The lower end of our reducer's output shaft needs a cover that holds its bearing and seal. All depths run downward from the worm's plane.

The housing offers a 92 mm bore from 31 to 41.5 deep, then an octagonal seat 118 mm across flats with eight M6 threads on 104 mm, toward the octagon's corners. A 1 mm shim ring, 93 to 117 mm across, lies between; at assembly it is ground to suit, to between 0.6 and 1.4 mm. The bearing's cup is 68 mm outside and 14.5 wide, with its back at 46. The 38 mm shaft runs out through a 38 x 62 x 7 lip seal.

Customers may mount parts here on an 80 mm pilot with eight M8 on 102 mm, between the M6. Nothing may reach 56, where the host's plate lies.

Load: about 6 kN outward along the axis, with 4.2 kN radially. Oil stands against the cover. 600 a year.

This cover closes an oil room and takes the output's thrust. Cast iron, sand-cast to the octagon and turned from both sides, does it with little waste.

The cup presses into its seat with 0.025 mm of interference and backs on a shoulder at 46. Most of that shoulder stands on solid iron beside the seal bore, so the thrust doesn't bend a thin lip. Spread over eight M6 screws, 6 kN is 0.75 kN each.

The octagon follows the housing's seat, and its corners leave metal round the sunk M6 heads. The M8 threads go right through the 11 mm flange, and the shim closes them behind.

The outer face lies at 53.5 and the 80 mm pilot ends at 55.5, which leaves 0.5 mm to the host's plate, or 0.1 mm with the thickest shim. An O-ring groove in the spigot keeps the oil inside the bolt circle.

The part in FreeCAD (millimetres):

```python
"""Rear cover, drawn upside down: z is the depth under the worm's plane, so +Z points down in the reducer."""

import math
import FreeCAD as App
import Part
from FreeCAD import Vector


def tan(degrees):
    return math.tan(math.radians(degrees))


def cos(degrees):
    return math.cos(math.radians(degrees))


CLEARANCE = {5: 5.5, 6: 6.6, 8: 9}
COUNTERBORE = {5: 9, 6: 11}
MOUTH = 0.3  # countersink of a hole, a side
EDGE = 0.5
BREAK, COUNTERBORE_BREAK = 0.4, 0.25  # broken edge round a casting's machined face, and at a counterbore's mouth
LEAD_OUT = (1.4, 0.5)
SEAT_N7 = 0.025
SPIGOT_G6 = 0.02
GROOVE = {1.5: (1.25, 2), 2: (1.5, 2.7)}  # O-ring cord: depth and width of its groove
DRAFT = 1.5
ON_FLATS, ON_CORNERS = range(0, 360, 45), [22.5 + 45 * k for k in range(8)]  # the two sets of eight holes
UP, DOWN = Vector(0, 0, 1), Vector(0, 0, -1)
REAR_BEARING = (40, 68, 19, 19, 14.5)  # 32008
REAR_SEAL = (38, 62, 7)
BOSS_Z = 41.5
OCTAGON = 118
MAIN_BORE = 92
COVER_CIRCLE = 104
SHIM_T = 1
COVER_Z = BOSS_Z + SHIM_T
SPIGOT_D, SPIGOT_Z, SPIGOT_RING_Z = MAIN_BORE - SPIGOT_G6, 31, 36
HEAD_SUNK = 6.3
REAR_FACE_Z, REAR_PILOT_D, REAR_Z, REAR_CIRCLE, OCTAGON_R = 53.5, 80, 55.5, 102, 4  # rear cover
REAR_CUP_Z, REAR_RIB_D = 46, 60
REAR_SEAL_Z = REAR_Z - REAR_SEAL[2]
REAR_CUP_D = REAR_BEARING[1] - SEAT_N7
COVER_OUTSIDE = [(SPIGOT_D, SPIGOT_Z, 1), (SPIGOT_D, REAR_FACE_Z), (REAR_PILOT_D, REAR_FACE_Z), (REAR_PILOT_D, REAR_Z, EDGE)]
COVER_INSIDE = [
    (REAR_CUP_D, SPIGOT_Z, EDGE), (REAR_CUP_D, REAR_CUP_Z), (REAR_RIB_D, REAR_CUP_Z), (REAR_RIB_D, REAR_SEAL_Z),
    (REAR_SEAL[1], REAR_SEAL_Z), (REAR_SEAL[1], REAR_Z, LEAD_OUT)]


def broken(corners):
    """The points of a closed outline with its chamfers cut. A pair gives a chamfer's two legs."""
    points = []
    for k, (d, z, *size) in enumerate(corners):
        if not size:
            points.append((d, z))
            continue
        legs = size[0] if isinstance(size[0], tuple) else size * 2
        for (d1, z1, *_), leg in zip((corners[k - 1], corners[(k + 1) % len(corners)]), legs):
            share = leg / math.hypot((d1 - d) / 2, z1 - z)
            points.append((d + (d1 - d) * share, z + (z1 - z) * share))
    return points


def outline(outside, inside):
    """The points round a turned piece's half section: up the outside and down the inside."""
    turned = [(*c[:2], c[2][::-1]) if len(c) > 2 and isinstance(c[2], tuple) else c for c in inside[::-1]]
    return broken(outside + turned)


def half_section(outside, inside):
    points = [Vector(d / 2, 0, z) for d, z in outline(outside, inside)]
    return Part.Face(Part.makePolygon(points + points[:1]))


def band(d0, d1, z0, z1):
    """The half section of a plain ring or groove."""
    return half_section([(d1, z0), (d1, z1)], [(d0, z0), (d0, z1)])


def ring_groove(bore, cord, z):
    """Bottom diameter and ends of the groove for an O-ring that seals in that bore."""
    depth, width = GROOVE[cord]
    return bore - 2 * depth, z - width / 2, z + width / 2


def cut_groove(shape, d, z0, z1):
    return shape.cut(band(d, d + 8, z0, z1).revolve(Vector(0, 0, 0), UP, 360))


def countersunk(d, mouth, depth, place):
    hole = Part.makeCylinder(d / 2, depth, place, DOWN)
    return hole.fuse(Part.makeCone(d / 2 + mouth, d / 2, mouth, place, DOWN))


def drilled(d, depth, place):
    return countersunk(d, MOUTH, depth, place)


def counterbored(d, sunk, depth, place):
    """The hole for a sunk cap screw."""
    hole = Part.makeCylinder(CLEARANCE[d] / 2, depth, place, DOWN)
    return hole.fuse(countersunk(COUNTERBORE[d], COUNTERBORE_BREAK, sunk, place))


def break_outline(shape, z):
    """Breaks the edges round the machined face at that height."""
    return shape.makeChamfer(BREAK, [e for e in shape.Edges if abs(e.CenterOfMass.z - z) < 1e-3])


def circle(d, angles, z=0):
    """Places on a bolt circle."""
    return [Vector(d / 2 * cos(a), d / 2 * cos(a - 90), z) for a in angles]


def lean(z):
    return z * tan(DRAFT)


def cover_octagon(z):
    """The rear cover's cast outline at that height."""
    flat = OCTAGON / 2 - lean(z - COVER_Z)
    r = OCTAGON_R - lean(z - COVER_Z)
    centres = circle(2 * (flat - r) / cos(22.5), ON_CORNERS, z)
    arcs = [Part.makeCircle(r, c, UP, a - 22.5, a + 22.5) for c, a in zip(centres, ON_CORNERS)]
    edges = []
    for k, arc in enumerate(arcs):
        following = arcs[(k + 1) % len(arcs)]
        start, end = arc.valueAt(arc.LastParameter), following.valueAt(following.FirstParameter)
        edges += [arc, Part.makeLine(start, end)]
    return Part.Wire(edges)


cover = Part.makeLoft([cover_octagon(COVER_Z), cover_octagon(REAR_FACE_Z)], True, True)
cover = break_outline(cover, REAR_FACE_Z)
cover = cover.cut(Part.makeCylinder(REAR_PILOT_D / 2, REAR_Z))
turned_body = half_section(COVER_OUTSIDE, COVER_INSIDE).revolve(Vector(0, 0, 0), UP, 360)
cover = cover.fuse(turned_body).removeSplitter()
cover = cut_groove(cover, *ring_groove(MAIN_BORE, 2, SPIGOT_RING_Z))
for place in circle(COVER_CIRCLE, ON_CORNERS, REAR_FACE_Z):
    cover = cover.cut(counterbored(6, HEAD_SUNK, REAR_FACE_Z - BOSS_Z, place))
for place in circle(REAR_CIRCLE, ON_FLATS, REAR_FACE_Z):
    cover = cover.cut(drilled(8, REAR_FACE_Z - BOSS_Z, place))

result = cover.removeSplitter()
Part.show(result)
```
